Four identical jaws, 90° apart, close a square round a wire ferrule. Datum: the square's centre, mm.

- Each swivels on a Ø4.45 pin at (8.56, −1.82), 24.5° clockwise from open to shut.
- Open, the square takes a 3.9 tube freely; shut, it is below 1.0. The crimp is at least 10 long.
- Gaps at the square's corners: 0.3 at most.
- The cheeks are 6.3 apart. Their windows have a straight wall at x = 4.0, from y = −7.7 to −1.4.
- A ring of 13.0 bore radius rides on the four jaws and presses with up to 4.4 kN. Its pocket, which widens outward from 5.8 at the bore to 6.3, drives the jaw at a point 8.3 from the pin, at −61° when open.
- Die load up to 2.5 kN.
- 200,000 a year.

The die and the face that slides on the next jaw stand at right angles, so four wedges keep a square at every size: 5.4 mm open, about 0.1 mm shut. Ribs 0.55 mm deep at 2 mm pitch let neighbours mesh at the corners. That shape, with a tip 12 mm long on a body 6.15 mm thick, suits investment casting in 42CrMo4. The bore is then drilled, the jaw hardened, its faces ground and the bore honed to 4.5 mm.

Cast ribs need 0.15 mm of play. The swivel adds to it, so the corner gap reaches 0.42 mm at mid-stroke and misses the 0.3 mm limit; samples must show whether the tube's metal escapes there.

A hub of 4.1 mm radius carries the ring and leaves 1.85 mm round the bore. The tail is a 2.4 mm radius that rolls and slides in the pocket.

The model, in CadQuery:

```python
"""Jaw."""

from math import acos, atan2, cos, degrees, radians, sin
import cadquery as cq


def polar(radius, angle):
    return cq.Vector(radius * cos(radians(angle)), radius * sin(radians(angle)))


def heading(v):
    return degrees(atan2(v.y, v.x))


RUNNING_T = 6
STRIP_PLAY = 0.3
END_PLAY = 0.15
GAP = RUNNING_T + STRIP_PLAY
JAW_T = GAP - END_PLAY
HEAD_R = 21
JAW_BORE = 4.5
SQUARE, CRIMP_L = 5.4, 12  # takes DIN 46228 ferrule tubes of 1.3 to 3.9 mm
CORNER = SQUARE / 2**0.5
RIB_PITCH, RIB_DEPTH, RIB_R = 2, 0.55, 0.4
RIB_PLAY = 0.15  # room for cast ribs, which metal injection moulding would hold closer
EJECTOR, EJECTOR_D, EJECTOR_DEPTH = (2.6, -3.8), 1.3, 0.1
JAW_PIN = polar(8.75, -12)  # at half the jaw's turn, so that the ribs have the same play open and shut
HUB_R, TAIL_R, TAIL_ARM = 4.1, 2.4, polar(8.3, -61)
TAIL = JAW_PIN + TAIL_ARM
JAW_OUTLINE = [
    ((CORNER, CORNER), 0), ((-0.5, -CORNER), 0), ((CORNER - 1, -2 * CORNER), 0),  # stock for the ribs
    ((5.6, -2 * CORNER - 4), -4), (TAIL, TAIL_R), ((12.85, -5.3), -1.35), (JAW_PIN, HUB_R), ((JAW_PIN.x, CORNER), 0)]


def runs(circles):
    """The straight runs of a belt, from each circle to the next."""
    for (a, ra), (b, rb) in zip(circles, circles[1:]):
        a, b = cq.Vector(a), cq.Vector(b)
        out = polar(1, heading(b - a) - degrees(acos((ra - rb) / (b - a).Length)))
        yield a + out * ra, b + out * rb


def belt(plane, circles):
    """The outline, on the plane, of a belt that runs round the circles."""
    lines = list(runs(circles + circles[:1]))
    start = lines[0][0]
    outline = cq.Workplane(plane).moveTo(start.x, start.y)
    for (_, b), (c, _) in zip(lines, lines[1:] + lines[:1]):
        outline = outline.lineTo(b.x, b.y)
        if b != c:
            outline = outline.tangentArcPoint(c, relative=False)
    return outline.close()


def ribbed(plane):
    """The section of a die face: rounded ribs along its left side."""
    ribs = CRIMP_L // RIB_PITCH
    wave = [((RIB_DEPTH - RIB_R, k * RIB_PITCH / 2), -RIB_R) if k % 2 else ((RIB_R, k * RIB_PITCH / 2), RIB_R)
            for k in range(ribs + 1, -ribs - 2, -1)]
    return belt(plane, [
        ((0, CRIMP_L), 0), *wave, ((0, -CRIMP_L), 0), ((HEAD_R, -CRIMP_L), 0), ((HEAD_R, CRIMP_L), 0)])


def die(angle, play):
    """A block with a ribbed face, square to the angle."""
    plane = cq.Plane(origin=polar(SQUARE / 2 - play, angle), xDir=polar(1, angle), normal=polar(1, angle - 90))
    return ribbed(plane).extrude(HEAD_R, both=True)


def jaw_casting(thickness):
    """A right-angled wedge: one flank is the die, the other slides in mesh on the neighbour's die."""
    sides = (
        cq.Workplane("XY")
        .pushPoints([(CORNER, 0, side * (thickness + CRIMP_L) / 2) for side in (-1, 1)])
        .box(HEAD_R, 2 * HEAD_R, CRIMP_L, centered=(False, True, True))
    )
    return (
        belt(cq.Plane.XY(), JAW_OUTLINE)
        .extrude(CRIMP_L / 2, both=True)
        .cut(sides)
        .intersect(die(-45, 0), clean=True)
        .cut(die(-135, RIB_PLAY))
        .copyWorkplane(cq.Workplane("XY", origin=(0, 0, CRIMP_L / 2)))
        .pushPoints([EJECTOR])
        .hole(EJECTOR_D, EJECTOR_DEPTH)
    )


result = jaw_casting(JAW_T).pushPoints([(JAW_PIN.x, JAW_PIN.y)]).hole(JAW_BORE)
```
